- Locks a one-piece foam wing that slides through a model aeroplane's fuselage from right to left. It is glued under the wing's leading edge.
- Datum with the wing home: x forward from the rear face of a fixed bar, y left from the aircraft's middle, z up from the bar's top.
- Bar: y −27.8 to 27.8, 6.6 mm deep and 1.5 mm thick, with a 4.5 mm flange along its top. Its left end is undercut 10°; its right end has a lead-in.
- The wing's underside lies at z 0, with at least 5 mm of foam above it.
- Passage behind the bar: 28 mm long in x, floor at z −6.6. Both ends of the bar are open to the outside.
- Must stop the wing at home, click by itself and hold 10 N either way.
- Released by one fingertip at the left, with under 5 N.
- Outdoors, 5 to 35 °C; 20,000 a year.

One moulding does both jobs: a rigid lug that meets the bar's right end, and on the left a spring arm whose barb closes behind the other end.

Polycarbonate suits the arm, which must bend at every fitting. It is 1.6 mm thick and 5.4 mm high, and free for 13 mm from foot to barb. The barb overlaps the bar by 1.4 mm, so the root strains by 3 × 1.6 × 1.4 / (2 × 13.15²) = 1.9%, which the material stands for a moment if the root is rounded: polycarbonate that is bent again and again cracks from sharp inner corners. So the corner where the arm leaves the rib has a radius of 0.8 mm, half the arm's thickness, and the one where it leaves the foot has 0.5 mm, about all that fits under the wing. Beyond the barb the arm runs on to y 40 as a finger tab; with that leverage about 3.5 N frees it.

The barb is undercut 10° like the bar, so a pull draws them together. At 10 N the arm sees about 9 MPa. The tip is swept back 2.5 mm to find the bar's end.

A foot of 12 × 52 mm spreads the load into the foam. Ribs hold the arm's root, and a gusset and a buttress back the lug.

The part in CadQuery (millimetres):

```python
"""Wing clip. Its foot is glued into a recess in the wing's underside. As its rigid lug meets the catch bar's right end, the arm's barb springs out behind the left one; a fingertip presses the arm back.
Origin: underside of the foot, at the bar's rear face and 0.45 below the bar's top."""

import math
import cadquery as cq

CATCH_HALF = 27.8
CATCH_WALL = 1.5
CLIP_T = 1.6
CLIP_H = 5.4
CLIP_FACE = -0.4
CLIP_FOOT = 12
CLIP_END, CLIP_ROOT, CLIP_TIP = -37, 15, 40  # y of its right end, and of the arm's root and tip
CLIP_BASE, CLIP_SWEEP, CLIP_LUG = 10, 2.5, 3.5  # the tip is swept back, to find the bar when the wing is held loosely
CLIP_BARB, CLIP_HOOK, CLIP_PLAY = 1.4, 10, 0.35  # barb and bar are undercut, so that a pull draws them together
CLIP_RIB_R, CLIP_FOOT_R = 0.8, 0.5  # radii where the arm leaves rib and foot, against cracks; the wing's underside is just above the foot's


def tan(degrees):
    return math.tan(math.radians(degrees))


def drafted(outline):
    """Solid from the outline down to CLIP_H below it, narrowing by 0.6 degrees with sharp corners."""
    end = outline.offset2D(-CLIP_H * tan(0.6), "intersection")[0]
    return cq.Workplane(obj=cq.Solid.makeLoft([outline, end.moved(cq.Location((0, 0, -CLIP_H)))]))


face, back, grip, heel = CLIP_FACE, CLIP_FACE - CLIP_T, CATCH_HALF + CLIP_PLAY, CLIP_ROOT - CLIP_BASE
rib = face - CLIP_FOOT / 2
arm = cq.Wire.makePolygon([cq.Vector(x, y, 0) for x, y in [
    (rib, heel), (face, heel), (face, grip), (CLIP_BARB, grip - (CLIP_BARB - face) * tan(CLIP_HOOK)), (CLIP_BARB, grip + 1),
    (face - CLIP_SWEEP, CLIP_TIP), (back - CLIP_SWEEP, CLIP_TIP), (back, grip + 1),
    (back, CLIP_ROOT), (rib, CLIP_ROOT), (rib, CLIP_ROOT - CLIP_T), (back, CLIP_ROOT - CLIP_T),  # ribs hold the arm's root
    (back, heel + CLIP_T), (rib, heel + CLIP_T),
]], close=True)
arm = arm.fillet2D(CLIP_RIB_R, [v for v in arm.Vertices() if abs(v.X - back) + abs(v.Y - CLIP_ROOT) < 0.01])

lug = cq.Wire.makePolygon([cq.Vector(x, y, 0) for x, y in [  # the lug, and a buttress behind it
    (back, CLIP_END), (face, CLIP_END), (face, -CATCH_HALF - CLIP_T), (CATCH_WALL, -CATCH_HALF - CLIP_T),
    (CATCH_WALL, -CATCH_HALF), (CATCH_WALL - CLIP_FOOT / 2, -CATCH_HALF),
    (CATCH_WALL - CLIP_FOOT / 2, -CATCH_HALF - CLIP_T), (back, -CATCH_HALF - CLIP_T),
]], close=True)

gusset = (  # the lug's gusset
    cq.Workplane("XY")
    .polyline([(back, -CATCH_HALF), (back, CLIP_END), (face, CLIP_END), (CLIP_LUG, -CATCH_HALF - CLIP_T), (CLIP_LUG, -CATCH_HALF)])
    .close()
    .extrude(-CLIP_T)
)

foot = cq.Workplane("XY", origin=(face - CLIP_FOOT, CLIP_END, 0)).box(CLIP_FOOT, CLIP_ROOT - CLIP_END, CLIP_T, centered=False)

mid = CLIP_FOOT_R * (1 - math.sqrt(0.5))
corner = (  # rounds the corner between the foot's end and the arm's top
    cq.Workplane("YZ", origin=(back, CLIP_ROOT, 0))
    .moveTo(CLIP_FOOT_R, 0)
    .lineTo(0, 0)
    .lineTo(0, CLIP_FOOT_R)
    .threePointArc((mid, mid), (CLIP_FOOT_R, 0))
    .close()
    .extrude(CLIP_T)
)

result = drafted(lug).union(gusset).union(foot).union(drafted(arm)).union(corner)
```
